The fixed half of a waffle iron needs a front grip that is also its front foot, 200,000 a year. From the centre of the lower plate's rim plane, with z up and the front toward -y, the table is at z = -53 mm, the shell has a radius of 99.5 mm and its floor at z = -30, the plate's rim reaches a radius of 102 mm and down to z = -8, and behind 5 mm holes in the shell's floor lie an M4 boss at (0, -90) and two 4.3 mm sockets at (±22, -78). Fingers must fit under the lid's grip, whose underside closes to z = 20; two stick-on pads, 8 mm across and 3 mm thick, go underneath, and one hand may lift the whole 2 kg iron here while the plate is near 185 °C and spilt batter runs down.

Bare hands on a part screwed to a hot casting call for a moulded phenolic, which insulates and does not soften there.

The paddle is 93 mm wide and reaches a radius of 140 mm, 38 mm beyond the plate. Its top at z = -9 leaves 29 mm for fingers. Held level by this grip alone, the iron's 20 N acts about 110 mm behind the paddle's root, or 2.2 N·m. The 10 mm paddle, hollowed from below to a 3.5 mm top, then sees under 15 MPa, which phenolic stands.

One screw holds the piece, on a 3 mm ledge at the top of a well. Two pegs enter the sockets and stop it turning round that screw. A skirt follows the plate's rim with a gap of at least 0.6 mm.

The foot is cored from the shell's side to avoid thick phenolic, and two 2.5 mm drains let spills out of the pockets. The pads sit in 2 mm recesses and hold the foot 1 mm off the table.

CAD program (FreeCAD, mm):

```python
"""Lower handle."""

import FreeCAD as App
import Part
from FreeCAD import Vector
from math import radians, sin, tan

LIP_Z = 53  # lower lip above the table
DRAFT = 1
SLOPE = tan(radians(DRAFT))
PLATE_R = 102
RIM_H = 8
SHELL_R = 99.5
SHELL_H = 30
SHELL_GAP, RIM_GAP = 0.3, 0.6  # to the mouldings
FRONT_SCREW = (0, -90)
PEGS, PEG_D, PEG_L = [(22, -78), (-22, -78)], 4, 3  # a handle's pegs enter two hollow posts, which back the shell
CLEAR_4 = 4.5
HANDLE_W = 93
HANDLE_BACK, BACK_R = 71, 96  # the ledge bulges back over the plate's posts
SKIRT_R, SKIRT_H, NOSE_R, NOSE_TOP_R = 105, 1, 140, 134
NOSE_LAND, CORNER_R, EDGE_R = 2, 5, 1
LOWER_TOP, LOWER_UNDER = -9, -19
SOLE_BACK, SOLE_R, SOLE_LEAN = 82, 110, 30  # the foot's sole is rounded at the back
LOWER_HOLLOW = (SKIRT_R + 3.5, LOWER_UNDER - 0.2, LOWER_TOP - 3.5)
LEDGE = 3  # under the plate screws' heads
WELL_D = 9.6
WELL_BOSS = 15
DRAIN_D = 2.5
FOOT_DRAINS = [(16, -93), (-16, -93)]
BOTTOM = 1 - LIP_Z
PAD_D, PAD_H = 8, 3
PAD_Z = PAD_H - LIP_Z
FRONT_PADS = [(31, -93), (-31, -93)]


def turned(*corners):
    """A polygon of (radius, height) corners turned about z; a third number rounds that corner."""
    points = [Vector(0, c[0], c[1]) for c in corners]
    bends = []
    for i, (u, v, *radius) in enumerate(corners):
        p = points[i]
        if radius:
            r = radius[0]
            a = (points[i - 1] - p).normalize()
            b = (points[(i + 1) % len(points)] - p).normalize()
            half = a.getAngle(b) / 2
            middle = p + (a + b).normalize() * (r / sin(half) - r)
            bends.append((p + a * (r / tan(half)), middle, p + b * (r / tan(half))))
        else:
            bends.append((p,))
    edges = []
    for i, bend in enumerate(bends):
        edges.append(Part.LineSegment(bends[i - 1][-1], bend[0]).toShape())
        if len(bend) == 3:
            edges.append(Part.Arc(*bend).toShape())
    profile = Part.Face(Part.Wire(edges))
    return profile.revolve(Vector(0, 0, 0), Vector(0, 0, 1), 360)


def taper(d, z0, z1, draft=DRAFT):
    """A boss or core pin, d across at z0, that grows toward z1."""
    return turned((0, z0), (d / 2, z0), (d / 2 + abs(z1 - z0) * tan(radians(draft)), z1), (0, z1))


def spread(part, places):
    return Part.Compound([part.translated(Vector(x, y, 0)) for x, y in places])


def slab(x0, z0, x1, z1):
    """A block from the z axis to past the nose, x0 to either side at z0 and x1 at z1."""
    section = Part.makePolygon([
        Vector(x0, 0, z0),
        Vector(x1, 0, z1),
        Vector(-x1, 0, z1),
        Vector(-x0, 0, z0),
        Vector(x0, 0, z0),
    ])
    return Part.Face(section).extrude(Vector(0, -NOSE_R - 10, 0))


def body_room(rim_r=PLATE_R + RIM_GAP):
    """What shell and plate take out of the moulding."""
    return turned(
        (0, -SHELL_H),
        (SHELL_R + SHELL_GAP, -SHELL_H, 4),
        (SHELL_R + SHELL_GAP + 0.4, -RIM_H - RIM_GAP),
        (rim_r, -RIM_H - RIM_GAP),
        (rim_r + 0.3, 8),
        (0, 8),
    )


def handle_plan(z, height, inset=0):
    """The handle's plan at z, raised or sunk by height and narrowed by the draft."""
    x, r = HANDLE_W / 2 - inset, BACK_R - inset
    narrowing = abs(height) * SLOPE
    back = Part.makeCone(
        r, r - narrowing, abs(height), Vector(0, -HANDLE_BACK - BACK_R, z), Vector(0, 0, height)
    )
    return slab(x, z, x - narrowing, z + height).common(back)


def paddle(top, under, root_r, end):
    """A handle's blank: the profile above the parting, and a leg from its underside down to end."""
    parting = under + NOSE_LAND
    blank = turned(
        (HANDLE_BACK - 5, parting), (NOSE_R, parting), *top, (HANDLE_BACK - 5, top[-1][1])
    ).common(handle_plan(parting, 25))
    # the upright corners of the nose
    corners = [
        e for e in blank.Edges
        if abs(e.CenterOfMass.x) > HANDLE_W / 2 - 1 and e.CenterOfMass.y < -NOSE_TOP_R + 10
    ]
    blank = blank.makeFillet(CORNER_R, corners)
    outline = min(blank.Faces, key=lambda f: f.CenterOfMass.z).OuterWire
    foot = outline.makeOffset2D(-(parting - end) * SLOPE, 2).Wires[0].translated(Vector(0, 0, end - parting))
    blank = blank.fuse(Part.makeLoft([outline, foot], True))
    blank = blank.cut(turned((root_r, under, 3), (150, under), (150, end), (SKIRT_R - 0.5, end)))
    for z in (under, top[0][1]):
        level = [e for e in blank.Edges if abs(e.CenterOfMass.z - z) < 0.01]
        blank = blank.makeFillet(EDGE_R, [min(level, key=lambda e: e.CenterOfMass.y)])
    return blank


def finger_hollow(mouth_r, mouth_z, floor):
    """The hollow under a paddle, inside its rim."""
    depth = floor - mouth_z
    x = (HANDLE_W - 6) / 2
    sides = slab(x, mouth_z - 1, x - 20 * tan(radians(3)), mouth_z + 19)
    hollow = turned(
        (mouth_r, mouth_z),
        (mouth_r + 0.4 * depth, floor, 4),
        (NOSE_TOP_R - 0.5, floor, 4),
        (NOSE_TOP_R + 0.5 * depth, mouth_z),
    ).common(sides)
    edges = [e for e in hollow.Edges if abs(e.CenterOfMass.x) > 40 and e.CenterOfMass.z > floor - 0.01]
    return hollow.makeFillet(2.5, edges)


def sole(inset=0):
    r = SOLE_R - inset
    return Part.makeCone(
        r, r - BOTTOM * tan(radians(SOLE_LEAN)), -BOTTOM, Vector(0, -SOLE_BACK - SOLE_R, BOTTOM)
    )


def handle_pockets():  # the foot is cored from the shell's side, round a rib and the bosses of screw and pegs
    mouth, floor = 2 - SHELL_H, PAD_Z + LEDGE
    rib = slab(2, mouth, 2.5, floor)
    return (
        handle_plan(mouth, floor - mouth, LEDGE)
        .common(taper(2 * (SHELL_R - 1), floor, mouth))
        .common(sole(LEDGE + 0.5))
        .cut(rib)
        .cut(spread(taper(WELL_BOSS, mouth, floor), [FRONT_SCREW]))
        .cut(spread(taper(2 * PEG_D, mouth, floor), PEGS))
    )


def pegs():
    return spread(taper(PEG_D - 0.1, -(SHELL_H - PEG_L), -(SHELL_H + 1)), PEGS)


top = [(NOSE_TOP_R, LOWER_TOP), (SKIRT_R + 0.6, LOWER_TOP, 4), (SKIRT_R + 0.2, -SKIRT_H, 1.2)]
handle = (
    paddle(top, LOWER_UNDER, SKIRT_R + 0.2, BOTTOM)
    .common(sole())
    .cut(body_room())
    .cut(handle_pockets())
    .cut(finger_hollow(*LOWER_HOLLOW))
    .fuse(pegs())
    .cut(spread(taper(WELL_D, -SHELL_H - LEDGE, BOTTOM, 0.5), [FRONT_SCREW]))
    .cut(Part.makeCylinder(CLEAR_4 / 2, -BOTTOM, Vector(*FRONT_SCREW, BOTTOM)))
    .cut(spread(taper(PAD_D + 0.4, PAD_Z, BOTTOM), FRONT_PADS))
    .cut(spread(taper(DRAIN_D, PAD_Z + LEDGE, BOTTOM), FOOT_DRAINS))
)

result = handle.removeSplitter()
Part.show(result)
```
